A steel column tube, 6.35 mm in diameter, must carry its identity and an arrow for the flow direction. Between the nuts 120 mm of tube is bare, and two other labels take 20 mm each, which leaves 80 mm for this one. The tube runs at up to 60 °C and is wiped with water, methanol and acetonitrile, so the label's free edge mustn't lift. One goes on each column, 5,000 a year.

On so thin a tube, film bent to a radius of about 3.2 mm keeps trying to straighten, and the free edge is where it lifts. The label therefore goes round one and a half times. The last half turn, about 10.5 mm, sticks to the label's own film instead of steel.

Polyester, 0.1 mm thick with about 0.02 mm of adhesive, resists the solvents and 60 °C. The blank is a plain rectangle, die-cut to 75 mm by about 31 mm and printed flat, arrow included. At 75 mm long it leaves 5 mm of the free length for gaps beside its neighbours. It is wound on after the column is packed and tested, so that the arrow can be set toward the outlet.

The model, in CadQuery:

```python
"""Long label. Its print, which is left off, has the flow arrow that points to the outlet."""

import cadquery as cq

TUBE_D = 6.35
FILM_T, ADHESIVE_T = 0.1, 0.02
PLY = FILM_T + ADHESIVE_T
LABEL_RADII = [TUBE_D / 2 + half * PLY / 2 for half in range(3)]  # inside each half turn
LONG_LABEL_L = 75
radii = LABEL_RADII
length = LONG_LABEL_L

r0, r1, r2 = radii

film = (
    cq.Workplane("XY")
    # inside of the film, from the inner end to the outer end
    .moveTo(-r0, 0)
    .threePointArc((0, -r0), (r0, 0))
    .threePointArc((-PLY / 2, r1), (-r2, 0))
    .threePointArc((0, -r2), (r2, 0))
    # outside of the film, and back
    .lineTo(r2 + FILM_T, 0)
    .threePointArc((0, -r2 - FILM_T), (-r2 - FILM_T, 0))
    .threePointArc((-PLY / 2, r1 + FILM_T), (r0 + FILM_T, 0))
    .threePointArc((0, -r0 - FILM_T), (-r0 - FILM_T, 0))
    .close()
    .extrude(length)
)

result = film
```
